- Upper chassis plate of a delivery robot; it guides a lift and carries sensors, neck and covers. 200 a year, indoors.
- Datum: middle of the base, x right, y rearward.
- Four flanged ball bushes, 28 mm body, four M4 on a 38 mm circle, at x ±105, y -60 and 220. A person leaning on the load puts 17 N m into each.
- Actuator tube, 36 mm, rises at (0, 80).
- M5 posts below: (±78, 196), (±62, 330), (±190, -203), (±62, -330), (±140, 45).
- M5 cover studs from above: (±190, -170), (±190, 150).
- Skirt posts below, two M4 10 mm apart, at x ±228, y -271, -203, 25, 232, 271.
- Wheel arches below, M4: (±205, 70), (±205, 190).
- Scanners, 50 mm heads, M3 on a 48 mm square: (180, -310), (-180, 310).
- Neck foot, M5: (±18, -273), (±18, -255).
- M12 sensor (30, 122); 12 mm drain (-150, -20).
- Cables rise to neck and lift.
- Covers leave 485 x 735 mm.

Nearly everything here is a hole at an exact place in one plane, so I use a flat plate: 6061-T6, laser-cut, with the screw holes drilled, countersunk and tapped in a jig.

The thickness is 4.76 mm. A tilting bush pulls its M4 screws with at most about 17,000 / (4 x 13.4) = 317 N. Over roughly 30 mm² of thread that is some 11 MPa, so the plate can be tapped and needs no nuts. An M5 countersunk head also sinks into it fully, which keeps the top flat for the covers over the posts.

The outline is 472 x 722 mm and clears the covers by 6.5 mm all round. The bushes get 28.3 mm bores, the scanners 54 mm and the actuator 56 mm.

Rounded windows let cables rise and save weight. They stay clear of the bushes and the posts, where the load enters. A separate 60 x 25 mm window ahead of the neck's foot takes the neck's cables.

The model, in CadQuery:

```python
"""Deck."""

import math
import cadquery as cq

PLATE = 4.76
WALL = 2.5
CLEAR = {3: 3.4, 4: 4.5, 5: 5.5, 6: 6.6, 8: 9}  # clearance holes, ISO 273
BASE_W, BASE_R = 490, 75
BASE_L, FLANK_Y, FLANK_ANGLE = 740, 250, 2.5  # length, and where the sides begin to draw in
SCANNER_AT = (180, -310)
SWITCH_D = 12
SCANNER_HOLE = 54
DRAIN_AT, DRAIN = (-150, -20), (12, 9)
POST_Y = -280
FOOT_BELOW = [(x, POST_Y + y) for x in (-18, 18) for y in (7, 25)]
NECK_WINDOW = (0, -297.5, 60, 25)  # the neck's cables rise here
REAR_POSTS, FRONT_POSTS = ([(s * x, y) for x, y in half for s in (-1, 1)] for half in (((78, 196), (62, 330)), ((190, -203), (62, -330))))
STANDOFF_AT, PILLAR_AT = REAR_POSTS + FRONT_POSTS, [(-140, 45), (140, 45)]
COVER_POST_AT = [(x, y) for x in (-190, 190) for y in (-170, 150)]
BRACKET_HOLE = 14
BRACKET_PITCH = 10
SIDE_BRACKET_Y = (-203, 25)
FLANK_BRACKET = 22
HANGER_Y = 232
SCANNER_PITCH = 48
AXLE_Y = 130
ARCH_X = 205
ARCH_SCREW_Y = 60
CART_Y = 80
ROD_X = 105
ROD_PITCH = 280
ROD_AT = [(x, CART_Y + y) for x in (-ROD_X, ROD_X) for y in (-ROD_PITCH / 2, ROD_PITCH / 2)]
GUIDE_D = 28
GUIDE_PCD = 38
SENSOR_AT = (30, 122)
HALF_TURN = cq.Location((0, 0, 0), (0, 0, 1), 180)


def tan(degrees):
    return math.tan(math.radians(degrees))


def grid(pitch, x=0, y=0):
    return [(x + i * pitch[0] / 2, y + j * pitch[1] / 2) for i in (-1, 1) for j in (-1, 1)]


def ring(radius, count, start=0):
    return [(radius * math.cos(a), radius * math.sin(a)) for a in (math.radians(start + 360 * k / count) for k in range(count))]


def base_plate(inset, thickness):
    """A plate with the base's outline from above."""
    w, end, kink = BASE_W / 2 - inset, BASE_L / 2 - inset, FLANK_Y - inset * tan(FLANK_ANGLE / 2)
    nose = w - (end - kink) * tan(FLANK_ANGLE)
    right = [(nose, -end), (w, -kink), (w, kink), (nose, end)]
    return (
        cq.Workplane("XY")
        .polyline(right + [(-x, -y) for x, y in right])
        .close()
        .extrude(thickness)
        .edges("|Z")
        .edges("<Y or >Y")
        .fillet(BASE_R - inset)
    )


def side_post(side, y):
    return cq.Location((side * (BASE_W / 2 - WALL), y, 0), (0, 0, 1), 90 - 90 * side)


def post_screws(brackets):
    """Two at each end, so that a post can't turn."""
    return [(b * cq.Location((-BRACKET_HOLE, s * BRACKET_PITCH / 2, 0))).toTuple()[0][:2] for b in brackets for s in (-1, 1)]


SIDE_BRACKETS, SIDE_HANGERS = [side_post(s, y) for s in (1, -1) for y in SIDE_BRACKET_Y], [side_post(s, HANGER_Y) for s in (1, -1)]
FLANK_BRACKETS = [
    turn * cq.Location((BASE_W / 2, s * FLANK_Y, 0), (0, 0, 1), s * FLANK_ANGLE) * cq.Location((-WALL, s * FLANK_BRACKET, 0))
    for turn in (cq.Location(), HALF_TURN)
    for s in (-1, 1)
]
HANGERS = SIDE_HANGERS + FLANK_BRACKETS
SCANNERS = [SCANNER_AT, (-SCANNER_AT[0], -SCANNER_AT[1])]
GUIDE_SCREWS = [(x + u, y + v) for x, y in ROD_AT for u, v in ring(GUIDE_PCD / 2, 4, 45)]
ARCH_SCREWS = grid((2 * ARCH_X, 2 * ARCH_SCREW_Y), 0, AXLE_Y)
SCANNER_SCREWS = [p for x, y in SCANNERS for p in grid((SCANNER_PITCH, SCANNER_PITCH), x, y)]
DECK_SUNK = {5: STANDOFF_AT + PILLAR_AT, 4: post_screws(SIDE_BRACKETS + HANGERS), 3: SCANNER_SCREWS}
DECK_TAPPED = {5: COVER_POST_AT, 4: GUIDE_SCREWS + ARCH_SCREWS}


def screw_holes(plate, sunk, tapped):
    """Holes for ISO 10642 screws, sunk into the top face, and tapped holes."""
    top = plate.faces(">Z").workplane(origin=(0, 0, 0))
    for size, places in sunk.items():
        top = top.pushPoints(places).cskHole(CLEAR[size], 2 * (1.12 * size + 0.05), 90, depth=PLATE + 1)
    for size, places in tapped.items():
        top = top.pushPoints(places).hole(size)
    return top


def window(x, y, w, l, r=12):
    """The cutter for an opening."""
    return cq.Workplane("XY").box(w, l, PLATE, centered=(True, True, False)).edges("|Z").fillet(r).translate((x, y, 0))


def deck_blank():
    plate = (
        base_plate(9, PLATE)
        .faces(">Z")
        .workplane(origin=(0, 0, 0))
        .pushPoints(ROD_AT)
        .hole(GUIDE_D + 0.3)
        .pushPoints(SCANNERS)
        .hole(SCANNER_HOLE)
        .pushPoints([(0, CART_Y)])
        .hole(56)
        .pushPoints(FOOT_BELOW)
        .hole(CLEAR[5])
        .pushPoints([SENSOR_AT])
        .hole(SWITCH_D + 0.4)
        .pushPoints([DRAIN_AT])
        .hole(DRAIN[0] + 6)
    )
    for row in [(0, -100, 130, 230), (0, 222, 110, 160), NECK_WINDOW, (-130, -200, 70, 110), (110, -190, 50, 110), (-95, CART_Y, 50, 170), (95, CART_Y, 50, 170)]:
        plate = plate.cut(window(*row))
    return plate


result = screw_holes(deck_blank(), DECK_SUNK, DECK_TAPPED)
```
